Housing of a pneumatic gripper: an 8 bar cylinder below, three sliding jaws above. Heights (z) start at the mounting face, radii at the axis.

- Jaws at 90, 210, 330°: 21.92 wide, floor z 39, closed end radius 53.5.
- Guide plates on z 50: 14.5 beside each jaw's line, M5 at 24.5 and 47, 3 mm dowel at 36.
- Piston: bore 67, upper stop z 26.9. Stem 32.96; three hooked arms, 14 wide, reach radius 28 and z 36.
- Base cover: 102.6 × 4, spigot 67.92 × 5; M4 at radius 41: 15, 75, 105, 165, 230, 310°.
- Adapter, radius 47: M8 or M6 from above at 30, 150, 270°; 6 mm dowels at 0, 180°.
- Air: G1/8 at 250° (under piston), 290° (above); base feeds likewise, radius 40.
- Seals in the body: X-ring 33.05 × 1.78 round the stem, z 32.4; O-rings 6 × 1.5 round the base feeds, z 4.
- Magnetic switches, 5 wide: 60, 120°. Inductive: 210, 330°, M4 brackets 18 apart.
- 400 yearly.

The body must hold pressure and also be the jaws' slideway, so I cut it from 7075-T6 bar and hard-anodise it. Bar needs no pattern at 400 a year.

A 110 mm diameter leaves 2.5 mm outside the 11 mm counterbores for M6. Scallops between the jaws come in to radius 37.5, leaving 4 mm round the cylinder. The switch slots go to 36.2, so the wall at the 68 mm mouth is 2.2 mm: 0.8 × 34 / 2.2 = 12 MPa.

Channels are 22 wide, giving 0.08 mm of side play, and are milled with the plate seats in one set-up. Lobes 20 wide and 30 in radius let the hub's hooks sink to their lowest position. They leave 2.5 mm of cylinder roof beneath them.

The front ledge stays at 42 mm, above the upper port's 15.2 mm spot face. The rear ledges drop to 24.5 to save weight. The cylinder is polished to Ra 0.4 for the sliding seal.

The part in CadQuery (millimetres):

```python
"""Body."""

import math
import cadquery as cq

JAW_ANGLES = (90, 210, 330)
SECTOR_ANGLES = (30, 150, 270)  # between the jaws
HALF_SECTOR = 60
JAW_END_R = 53.5  # end of a closed jaw, and the flat under it
JAW_STROKE = 8
WEDGE_ANGLE = 35  # from the axis
WEDGE_RATIO = math.tan(math.radians(WEDGE_ANGLE))
PISTON_STROKE = JAW_STROKE / WEDGE_RATIO
EDGE, CORNER = 0.4, 0.6  # chamfers on outer edges, and on upright corners
LEAD = 0.3  # chamfer at the mouth of a small hole
SEAL_LEAD_L, SEAL_LEAD_R = 1, 0.4  # lead-in where a seal passes
DRILL_POINT = 140
TAP_DRILL = {3: 2.5, 4: 3.3, 5: 4.2, 8: 6.8}
BODY_D, BODY_H = 110, 50
CHANNEL_W, CHANNEL_Z = 22, 39
ARM_W = 42
SCALLOP_R, SCALLOP_BEND, SCALLOP_FILLET = 37.5, 25, 2  # wall from the axis, its bend into the arm, its foot
FRONT_LEDGE_Z = 42
REAR_LEDGE_Z = 24.5
LEDGE_Z = dict(zip(SECTOR_ANGLES, (REAR_LEDGE_Z, REAR_LEDGE_Z, FRONT_LEDGE_Z)))
LEDGE_EDGE_ANGLE = 64  # the chamfered stretch of a ledge's rim
GROOVE_ANGLES = JAW_ANGLES[1:]  # for inductive switches
GROOVE_W, GROOVE_R = 13, 48.5  # width, centre of the round bottom
BRACKET_M, BRACKET_PITCH, BRACKET_Z = 4, 18, 20
BRACKET_THREAD, BRACKET_DEPTH, BRACKET_LEAD = 8, 10, 0.7
SWITCH_ANGLES = (60, 120)  # T-slots for drop-in magnetic switches, 5 wide and up to 30 long
SWITCH_NECK, SWITCH_W, SWITCH_T, SWITCH_R, SWITCH_Z = 5.5, 7, 3.6, 36.2, 42
MOUNT_R = 47
MOUNT_M, MOUNT_THREAD, MOUNT_DEPTH, MOUNT_HOLE_D = 8, 11, 13, 6.5
MOUNT_CBORE_D, MOUNT_CBORE_H, MOUNT_LEAD = 11, 6.5, 0.8  # for ISO 4762 M6 from above
LOCATOR_ANGLES, LOCATOR_D, LOCATOR_DEPTH = (0, 180), 6, 10.5
OPEN_PORT = (250, 13.5, 10.5)  # angle, height of the port, height of its drilling
CLOSE_PORT = (290, 32, 33.5)
PORTS = (OPEN_PORT, CLOSE_PORT)
PORT_D = 9.73
PORT_DRILL = 8.8
PORT_THREAD = 8.5
PORT_DEPTH = 10
PORT_LEAD = 0.4
SPOT_D, SPOT_R = 15.2, 53.5  # takes a fitting's hexagon of 13, or the collar of a DIN 908 plug
AIRWAY_D, AIRWAY_END_R = 2.5, 31.5
RISER_D, RISER_R, RISER_OVER = 4, 40, 1
PORT_RING_SEAT_D = 9.2
PORT_RING_SEAT_H = 1.15
ROD_GLAND = 1.57
ROD_GROOVE_W = 2.15
CYLINDER_D = 67
MOUTH_D, MOUTH_Z = 68, 11.2  # takes the spigot, and eases the piston seal past the drilling
RECESS_D, RECESS_H = 103, 4  # takes the base cover
PISTON_Z = 15.5  # the hub's shoulder on the piston, jaws closed
STOP_Z = PISTON_Z + PISTON_STROKE  # the boss in the roof, on which the piston lands
BOSS_D, ROOF_Z = 41, 33
STEM_BORE_D = 33  # guides the hub: all round in the boss, and on the three arms above it
STEM_D = STEM_BORE_D - 0.04
STEM_GROOVE_D, STEM_SEAL_Z = STEM_D + 2 * ROD_GLAND, 32.4
LOBE_W, LOBE_R, LOBE_CORNER, LOBE_Z = 20, 30, 5.5, 35.5  # room for the hub's hooks
BASE_SCREW_M = 4
BASE_SCREW_R = 41
BASE_SCREW_ANGLES = (15, 75, 105, 165, 230, 310)  # uneven: the cover fits one way only
BASE_SCREW_THREAD = 9.5
BASE_SCREW_DEPTH = 12
PLATE_SCREWS = ((24.5, 14.5), (47, 14.5))
PLATE_SCREW_M = 5
PLATE_SCREW_THREAD = 10.5
PLATE_SCREW_DEPTH = 13
DOWEL_AT = (36, 14.5)
DOWEL_D = 3
DOWEL_IN = 5
DOWEL_SEAT_D = DOWEL_D - 0.02  # press fit
REAM_STOCK, REAM_UNDER = 0.2, 1  # the drill under a reamer: smaller, and deeper


def polar(radius, angle):
    return radius * math.cos(math.radians(angle)), radius * math.sin(math.radians(angle))


def turned(point, angle):
    """A point of the plan, turned about the axis."""
    c, s = polar(1, angle)
    return point[0] * c - point[1] * s, point[0] * s + point[1] * c


def in_sector(*places):
    """Places beside a jaw, at both ends of a sector that lies along +x."""
    return [turned((along, -side * across), side * HALF_SECTOR) for side in (-1, 1) for along, across in places]


def in_all_sectors(*places):
    return [turned(point, angle) for angle in SECTOR_ANGLES for point in in_sector(*places)]


def about(angles):
    return [cq.Location((0, 0, 0), (0, 0, 1), angle) for angle in angles]


def facing(angle, radius, z):
    """A plane that looks outward, with its y up."""
    return cq.Plane(origin=(*polar(radius, angle), z), xDir=(*polar(1, angle + 90), 0), normal=(*polar(1, angle), 0))


def from_above(points, z):
    return [cq.Location((x, y, z)) for x, y in points]


def from_below(points, z):
    return [cq.Location((x, y, z), (1, 0, 0), 180) for x, y in points]


def copies(tool, places):
    """The tool, repeated at each place."""
    return tool.newObject([tool.val().moved(place) for place in places])


def turned_piece(points, angle=360):
    """A piece revolved about the axis from (radius, height) corners."""
    return cq.Workplane("XZ").polyline(points).close().revolve(angle, (0, 0, 0), (0, 1, 0))


def groove(radius, bottom, middle, width):
    """Four corners of a seal groove, going up."""
    low, high = middle - width / 2, middle + width / 2
    return [(radius, low), (bottom, low), (bottom, high), (radius, high)]


def stepped_hole(*steps, lead=0.0, point=DRILL_POINT):
    """A hole of (diameter, depth) steps down from the origin, with a chamfered mouth and the drill's point."""
    mouth, (last, deepest) = steps[0][0] / 2, steps[-1]
    corners, top = [(0, LEAD), (mouth + lead, LEAD), *([(mouth + lead, 0)] if lead else [])], lead
    for d, depth in steps:
        corners += [(d / 2, -top), (d / 2, -depth)]
        top = depth
    corners.append((0, -deepest - last / 2 * math.tan(math.radians(90 - point / 2))))
    return turned_piece(corners)


def tapped_hole(size, thread, depth, lead=LEAD):
    return stepped_hole((size, thread), (TAP_DRILL[size], depth), lead=lead)


def reamed_hole(d, depth):
    return stepped_hole((d, depth), (round(d - REAM_STOCK, 1), depth + REAM_UNDER), lead=LEAD)


def scallop_corner():
    """Where a scallop's wall meets the side of an arm, in a sector along +x."""
    c, s = polar(1, HALF_SECTOR)
    return SCALLOP_R, (SCALLOP_R * s - ARM_W / 2) / c


def make_scallop(ledge_z):
    x, y = scallop_corner()
    far_x, far_y = turned((BODY_D, -ARM_W / 2), HALF_SECTOR)
    return (
        cq.Workplane("XY", origin=(0, 0, ledge_z))
        .polyline([(x, -y), (far_x, -far_y), (BODY_D, -far_y), (BODY_D, far_y), (far_x, far_y), (x, y)])
        .close()
        .extrude(BODY_H)
        .edges("|Z and <X")
        .fillet(SCALLOP_BEND)
        .edges("<Z")
        .fillet(SCALLOP_FILLET)
    )


def open_notch(radius, width):
    """A round-bottomed notch along +x, open outward; radius is the centre of its bottom."""
    middle = BODY_D / 2 + width
    return cq.Workplane("XY").center(middle, 0).slot2D(2 * (middle - radius) + width, width).extrude(CHANNEL_Z)


def groove_mouth():
    """The chamfers on both edges of a switch groove along +x."""
    x, y = JAW_END_R - CORNER, GROOVE_W / 2
    return (
        cq.Workplane("XY")
        .polyline([(x, -y), (x + 2 * CORNER, -y - 2 * CORNER), (x + 2 * CORNER, y + 2 * CORNER), (x, y)])
        .close()
        .extrude(CHANNEL_Z)
    )


def make_channel():
    """A jaw's channel along +x, with a lead-in on both top edges."""
    half = [(CHANNEL_W / 2, CHANNEL_Z), (CHANNEL_W / 2, BODY_H - LEAD), (CHANNEL_W / 2 + 2 * LEAD, BODY_H + LEAD)]
    return cq.Workplane("YZ").polyline(half + [(-y, z) for y, z in half[::-1]]).close().extrude(BODY_D)


r, recess, mouth, cylinder, stem = BODY_D / 2, RECESS_D / 2, MOUTH_D / 2, CYLINDER_D / 2, STEM_BORE_D / 2

# The round body with a flat under each jaw
flats = cq.Workplane("XY").polygon(3, 4 * JAW_END_R).extrude(BODY_H).rotate((0, 0, 0), (0, 0, 1), 30)
body = cq.Workplane("XY").circle(r).extrude(BODY_H).intersect(flats)

# Three scallops leave the arms
for angle, z in LEDGE_Z.items():
    body = body.cut(make_scallop(z).rotate((0, 0, 0), (0, 0, 1), angle))
body = body.edges("<Z or >Z").chamfer(EDGE)
for angle, z in LEDGE_Z.items():
    edge = turned_piece([(r - 2 * EDGE, z + EDGE), (r + EDGE, z - 2 * EDGE), (r + EDGE, z + EDGE)], LEDGE_EDGE_ANGLE)
    body = body.cut(edge.rotate((0, 0, 0), (0, 0, 1), angle - LEDGE_EDGE_ANGLE / 2))

# Seat of the base cover, cylinder, boss, stem bore with its seal
body = body.cut(turned_piece([
    (0, 0), (recess + EDGE, 0), (recess, EDGE), (recess, RECESS_H),
    (mouth + SEAL_LEAD_R, RECESS_H), (mouth, RECESS_H + SEAL_LEAD_L), (mouth, MOUTH_Z),
    (cylinder, MOUTH_Z + SEAL_LEAD_L), (cylinder, ROOF_Z), (BOSS_D / 2, ROOF_Z), (BOSS_D / 2, STOP_Z),
    (stem + LEAD, STOP_Z), (stem, STOP_Z + LEAD),
    *groove(stem, STEM_GROOVE_D / 2, STEM_SEAL_Z, ROD_GROOVE_W),
    (stem, BODY_H - EDGE), (stem + EDGE, BODY_H), (0, BODY_H)]))

# Jaw channels, and a lobe for each hook
lobe = (
    cq.Workplane("XY", origin=(LOBE_R / 2, 0, LOBE_Z))
    .rect(LOBE_R, LOBE_W)
    .extrude(BODY_H)
    .edges("|Z")
    .fillet(LOBE_CORNER)
)
for angle in JAW_ANGLES:
    body = body.cut(make_channel().rotate((0, 0, 0), (0, 0, 1), angle))
    body = body.cut(lobe.rotate((0, 0, 0), (0, 0, 1), angle))

# Screws and dowels of the guide plates
plate_screw = tapped_hole(PLATE_SCREW_M, PLATE_SCREW_THREAD, PLATE_SCREW_DEPTH)
body = body.cut(copies(plate_screw, from_above(in_all_sectors(*PLATE_SCREWS), BODY_H)))
body = body.cut(copies(reamed_hole(DOWEL_SEAT_D, DOWEL_IN), from_above(in_all_sectors(DOWEL_AT), BODY_H)))

# Mounting holes: M6 from above, or M8 from below
for angle, z in LEDGE_Z.items():
    mount = stepped_hole((MOUNT_CBORE_D, MOUNT_CBORE_H), (MOUNT_HOLE_D, z), lead=MOUNT_LEAD)
    body = body.cut(mount.translate((*polar(MOUNT_R, angle), z)))
for hole, radius, angles in (
    (tapped_hole(MOUNT_M, MOUNT_THREAD, MOUNT_DEPTH), MOUNT_R, SECTOR_ANGLES),
    (reamed_hole(LOCATOR_D, LOCATOR_DEPTH), MOUNT_R, LOCATOR_ANGLES),
    (tapped_hole(BASE_SCREW_M, BASE_SCREW_THREAD, BASE_SCREW_DEPTH), BASE_SCREW_R, BASE_SCREW_ANGLES),
):
    body = body.cut(copies(hole, from_below([polar(radius, angle) for angle in angles], RECESS_H)))

# Air: spot face, port, drilling into the chamber, riser from the base
for angle, port_z, airway_z in PORTS:
    spot = facing(angle, SPOT_R, port_z)
    body = body.cut(cq.Workplane(spot).circle(SPOT_D / 2).extrude(r - SPOT_R + 1))
    port = stepped_hole((PORT_D, PORT_THREAD), (PORT_DRILL, PORT_DEPTH), lead=PORT_LEAD, point=180)
    body = body.cut(copies(port, [spot.location]))
    airway = stepped_hole((AIRWAY_D, SPOT_R - AIRWAY_END_R))
    body = body.cut(copies(airway, [facing(angle, SPOT_R, airway_z).location]))
    riser = stepped_hole((PORT_RING_SEAT_D, PORT_RING_SEAT_H), (RISER_D, airway_z + RISER_OVER - RECESS_H))
    body = body.cut(copies(riser, from_below([polar(RISER_R, angle)], RECESS_H)))

# Grooves and bracket holes for inductive switches
body = body.cut(copies(open_notch(GROOVE_R, GROOVE_W), about(GROOVE_ANGLES)))
body = body.cut(copies(groove_mouth(), about(GROOVE_ANGLES)))
bracket_places = [
    facing(angle, JAW_END_R, BRACKET_Z).location * cq.Location((x, 0, 0))
    for angle in GROOVE_ANGLES
    for x in (-BRACKET_PITCH / 2, BRACKET_PITCH / 2)
]
body = body.cut(copies(tapped_hole(BRACKET_M, BRACKET_THREAD, BRACKET_DEPTH, lead=BRACKET_LEAD), bracket_places))

# T-slots for magnetic switches, open at the base
for width, depth in ((SWITCH_NECK, r), (SWITCH_W, SWITCH_T)):
    for angle in SWITCH_ANGLES:
        slot = cq.Workplane(facing(angle, SWITCH_R, 0)).slot2D(2 * SWITCH_Z + width, width, 90).extrude(depth)
        body = body.cut(slot)

result = body
```
